Five small gearboxes in a robot vacuum each step a motor down in three stages. The two middle stages of all five use this same double gear: 300,000 a year.

- It turns on a fixed steel pin, 2 mm across, between two collars 7.5 mm apart.
- Driver: 12 teeth, module 0.6, 20°, profile shift +0.3, 15.6 mm away. Its teeth stand 4.5 to 7.7 mm from the lower collar.
- Driven: a gear with shift −0.3, either 54 teeth at 19.8 mm or 40 teeth at 15.6 mm. Its teeth stand 0.3 to 4.3 mm from that collar at the tighter of the two places.
- Worst load: the 54-tooth gear stalls at 0.6 N m; it is rated at 0.2.
- Grease at assembly only.

The centre distances settle the teeth: 2 × 15.6 / 0.6 − 12 = 40 for the wheel, and 2 × 19.8 / 0.6 − 54 = 12 for the pinion. With 12 teeth a standard profile is undercut, and (17 − 12) / 17 = 0.29 of shift avoids that. The pinion gets +0.3 and the wheel −0.3, which match their partners.

At stall the pinion carries 0.6 / 4.5 = 0.13 N m, or 37 N at its 3.6 mm radius. Over 4 mm of shared width that is roughly 50 MPa at the tooth's root; at the rated load it is a third. Acetal bears this briefly if the root is rounded, and runs on a steel pin with little grease. That sum leaves out sharp corners, from which acetal cracks under repeated stalls. Both gears therefore have a radius of 0.2 at the root; it ends below the part of the flanks that touches.

The pinion is 4.6 mm wide and the wheel, whose teeth carry less, 2.6. Together they leave 0.3 of end play. The bore is 2.15 mm. A recess 0.9 deep thins the wheel's web. Both gears come out of one two-part injection mould, so they can't slip on each other.

The model, in CadQuery:

```python
"""Cluster gear."""

from math import acos, cos, degrees, pi, radians, sin, tan
import cadquery as cq


def polar(radius, angle):
    return (radius * cos(radians(angle)), radius * sin(radians(angle)))


MODULE, SHIFT, BACKLASH = 0.6, 0.3, 0.12
ROOT_RADIUS = 0.2  # acetal cracks from sharp corners
Z_PINION = 12
Z_WHEEL = 40


def teeth(count, shift=0):
    """Involute spur teeth, 20 degrees, one of them centred on +X."""
    pitch = MODULE * count / 2
    base, root, tip = pitch * cos(radians(20)), pitch + MODULE * (shift - 1.25), pitch + MODULE * (shift + 1)
    involute = lambda r: tan(acos(base / r)) - acos(base / r)
    half = lambda r: degrees((MODULE * (pi / 2 + 2 * shift * tan(radians(20))) - BACKLASH / 2) / (2 * pitch) + involute(pitch) - involute(r))
    middle = (base + tip) / 2
    outline = cq.Workplane("XY").moveTo(*polar(base, -half(base)))
    for k in range(count):
        at = 360 * k / count
        following = at + 360 / count
        outline = (
            outline
            .threePointArc(polar(middle, at - half(middle)), polar(tip, at - half(tip)))
            .lineTo(*polar(tip, at + half(tip)))
            .threePointArc(polar(middle, at + half(middle)), polar(base, at + half(base)))
            .lineTo(*polar(root, at + half(base)))
            .lineTo(*polar(root, following - half(base)))
        )
        if k < count - 1:
            outline = outline.lineTo(*polar(base, following - half(base)))
    return (
        cq.Sketch()
        .face(outline.close().val())
        .vertices()
        .filter(lambda v: v.Center().Length < root + 0.01)
        .fillet(ROOT_RADIUS)
        .reset()
    )


pinion = cq.Workplane("XY").placeSketch(teeth(Z_PINION, SHIFT)).extrude(4.6)
wheel = cq.Workplane("XY", origin=(0, 0, 4.6)).placeSketch(teeth(Z_WHEEL, -SHIFT)).extrude(7.2 - 4.6)

# Ring pocket in the wheel, walls drafted 3 degrees
inner, outer = 6 / 2, (MODULE * Z_WHEEL - 6) / 2
draft = (7.2 - 6.3) * tan(radians(3))
pocket = (
    cq.Workplane("XZ")
    .polyline([(inner, 7.2), (outer, 7.2), (outer - draft, 6.3), (inner + draft, 6.3)])
    .close()
    .revolve(360, (0, 0, 0), (0, 1, 0))
)

bore = cq.Workplane("XY").circle(2.15 / 2).extrude(7.2)

result = pinion.union(wheel).cut(pocket).cut(bore)
```
